- Top end of a lander's shock-absorbing strut, where it hinges on the tank.
- Measured from the hinge pin's axis, down the strut:
  - pin: 12 mm, with a 20 mm head, gripping 32 mm overall;
  - the tank's tongue is 16 mm thick and turns about 5° in the joint. On one side it reaches 36 mm down the strut;
  - the strut's tube, 55 mm outside and 46 mm bore, begins at 75 mm;
  - inside it a crushable cartridge, 45 mm across, must find its seat at 115 mm.
- Load: 16 kN of push through the cartridge, once. Otherwise only the leg's own weight, as a pull.
- −150 °C to sunlit heat, no lubrication.
- 4 needed a year.

The cartridge's push goes straight through this piece to the pin, so I make it one solid end in 7075. It is turned from bar, because tube, spigot and seat share one axis, and then milled.

A spigot 40 mm long enters the tube with 0.1 mm for adhesive. Its end is the cartridge's seat: 16,000 / 1,230 mm² = 13 MPa. The bond only carries the light pull.

The slot is 16.4 mm wide and ends 60 mm down the strut from the pin's axis, 80 mm from its open end, with cutter corners of 6.5 mm. It is full width to 53 mm from the axis, clear of the tongue's 36. 15 mm of solid metal remain between slot and shoulder.

Around the pin the end is a ball of 20 mm radius, milled to 32 mm across so that the pin's head and nut sit flat. Each ear is 7.8 mm thick, and the pin presses on them with 16,000 / (2 × 7.8 × 12) = 85 MPa, which 7075 takes easily. The hole is reamed through both ears at once.

CAD program (build123d, mm):

```python
"""Upper fork. z runs down the strut from the pin's axis, so the piece stands upside down here."""

import math
from build123d import *

SEAM = 0.1  # bond line of the glued spigot, all round
PIN_D = 12
SLOT = 16.4
FORK_W = 32
EYE_R = 20
CYLINDER_D = 55
CYLINDER_BORE = 46
FORK_L, FORK_SLOT, SPIGOT_L, CUTTER_R = 75, 60, 40, 6.5


def tan(degrees):
    return math.tan(math.radians(degrees))


def corners(x, y):
    return [(x, y), (-x, y), (-x, -y), (x, -y)]


def arc(x, y, r):
    """A corner that is reached on an arc: anticlockwise for a positive radius."""
    return x, y, "arc", r


def outline(points, plane=Plane.XY):
    """A face through corners (x, y), rounded corners (x, y, radius) and arc() points."""
    path = []
    for before, p, after in zip(points[-1:] + points[:-1], points, points[1:] + points[:1]):
        if len(p) != 3:
            path.append(p)
            continue
        here = Vector(p[:2])
        a, b = (Vector(before[:2]) - here).normalized(), (Vector(after[:2]) - here).normalized()
        back = p[2] / tan(a.get_angle(b) / 2)
        path += [tuple(here + a * back)[:2], arc(*tuple(here + b * back)[:2], math.copysign(p[2], b.cross(a).Z))]
    edges = []
    for p, q in zip(path, path[1:] + path[:1]):
        a, b = Vector(p[:2]), Vector(q[:2])
        if len(q) == 4:
            rise = abs(q[3]) - math.sqrt(max(q[3] ** 2 - (b - a).length ** 2 / 4, 0))
            edges.append(Edge.make_three_point_arc(a, (a + b) / 2 + (b - a).normalized().cross(Vector(0, 0, 1)) * math.copysign(rise, q[3]), b))
        elif (b - a).length > 1e-6:
            edges.append(Edge.make_line(a, b))
    face = Face(Wire(edges))
    return plane * (face if face.normal_at().Z > 0 else -face)


def section(points, edge=0.5):
    """Half section (radius, z) of a round piece, anticlockwise; its square outside corners are chamfered by edge."""
    path = []
    for before, p, after in zip(points[-1:] + points[:-1], points, points[1:] + points[:1]):
        here = Vector(p[:2])
        a, b = Vector(before[:2]) - here, Vector(after[:2]) - here
        square = len(p) == 2 and len(after) < 4 and p[0] > 0 and abs(a.dot(b)) < 1e-6 and b.cross(a).Z > 0
        if edge and square and min(a.length, b.length) > 2.4 * edge:
            path += [tuple(here + way.normalized() * edge)[:2] for way in (a, b)]
        else:
            path.append(p)
    return outline(path, Plane.XZ)


def bore(d, places):
    """Cuts holes right through the piece that is being built."""
    with Locations(*places):
        Cylinder(d / 2, 4000, mode=Mode.SUBTRACT)


def rounded_box(w, h, r):
    return [(x, y, r) for x, y in corners(w / 2, h / 2)]


def end_section(d, bore_d, length):
    """Half section of a strut end: a ball round the pin, a shank of diameter d, and a hollow spigot for the tube's bore."""
    spigot, end = bore_d / 2 - SEAM, length + SPIGOT_L  # bonded in; the cartridge pushes on its end
    return [(0, -EYE_R), arc(EYE_R, 0, EYE_R), *([(d / 2, length - 14)] if d > 2 * EYE_R else []), (d / 2, length), (spigot, length), (spigot, end), (10, end), (10, length), (0, length)]


def milled_gap(width, end, place):
    """Cuts a gap with round corners, across the piece along x, from below up to z = end."""
    extrude(place * outline([(y, end - 60 + z, r) for y, z, r in rounded_box(width, 120, CUTTER_R)], Plane.YZ), 50, both=True, mode=Mode.SUBTRACT)


d = CYLINDER_D
bore_d = CYLINDER_BORE

with BuildPart() as piece:
    revolve(section(end_section(d, bore_d, FORK_L)), Axis.Z)
    milled_gap(SLOT, FORK_SLOT, Pos())
    for side in (-1, 1):
        milled_gap(30, 20, Pos(0, side * (FORK_W / 2 + 15)))
    bore(PIN_D, [Rot(90, 0, 0)])

result = piece.part
```
